- A transformer's core and windings stand on two of these crossbars in the oil tank. The bars also steer them into place as they are lowered in blind.
- x counts across the tank from the bar's middle.
- Above: the core's yoke rests on a pad 154 mm long and 60 wide, centred. Two steel bosses, 32 mm across, stand on the bar at x = ±108 and take the M16 bolts of the core's clamps.
- Below: two rubber cushions, 32 mm square, at x = ±60.
- Two upright pins on the tank's floor, at x = ±145, are 20 mm thick and taper to a 6 mm tip. The bar must find them from 13 mm off and end within 1.5 mm of centre.
- Ribs in the tank leave 350 mm across. Their tops are 25 mm below the pins' tips, so the pins centre the bar before it reaches them.
- Worst load: 730 kg on two bars, 3.6 kN each.
- Oil at up to 100 °C. 1200 a year.

Flat bar of 60 x 10 mm, sawn to 330 mm, needs only two drilled holes to become this part. Mild steel lets the bosses be welded on, and paint covers it.

**Length:** the pins at ±145 need metal round them, and 330 mm leaves 20 mm from their centres to the ends. It also passes the ribs with 10 mm on each side.

**Holes:** 23 mm over a 20 mm pin gives the 1.5 mm of play. On the underside each hole opens at 90° to 33 mm. A 6 mm tip therefore still enters when it is (33 - 6) / 2 = 13.5 mm off, and the cone slides the bar over.

**Thickness:** the bar bends most while the core hangs from its clamps, because the bosses that then hold the bar up are 216 mm apart. Even if all 3.6 kN pressed on the middle, the stress would be 3600 x 216 / 4 / 1000 mm³ = 194 MPa, under the yield of 235. Spread over the 154 mm pad, the load gives 1800 x (108 - 154 / 4) / 1000 mm³ = 125 MPa. On the cushions, 120 mm apart, even a load on the middle gives only 108 MPa.

The model, in CadQuery:

```python
"""Core foot."""

import cadquery as cq

PIN_X = 145
PIN_HOLE, PIN_SINK = 23, 33  # a foot finds its pins from 13 off
FOOT_L = 330
FOOT_W = 60
FOOT_T = 10
FOOT_MOUTHS = [(x, 0) for x in (-PIN_X, PIN_X)]


def make_core_foot():
    return (
        cq.Workplane("XY")
        .box(FOOT_L, FOOT_W, FOOT_T, centered=(True, True, False))
        .faces("<Z")
        .workplane(origin=(0, 0, 0))
        .pushPoints(FOOT_MOUTHS)  # the countersinks find the floor pins
        .cskHole(PIN_HOLE, PIN_SINK, 90)
    )


result = make_core_foot()
```
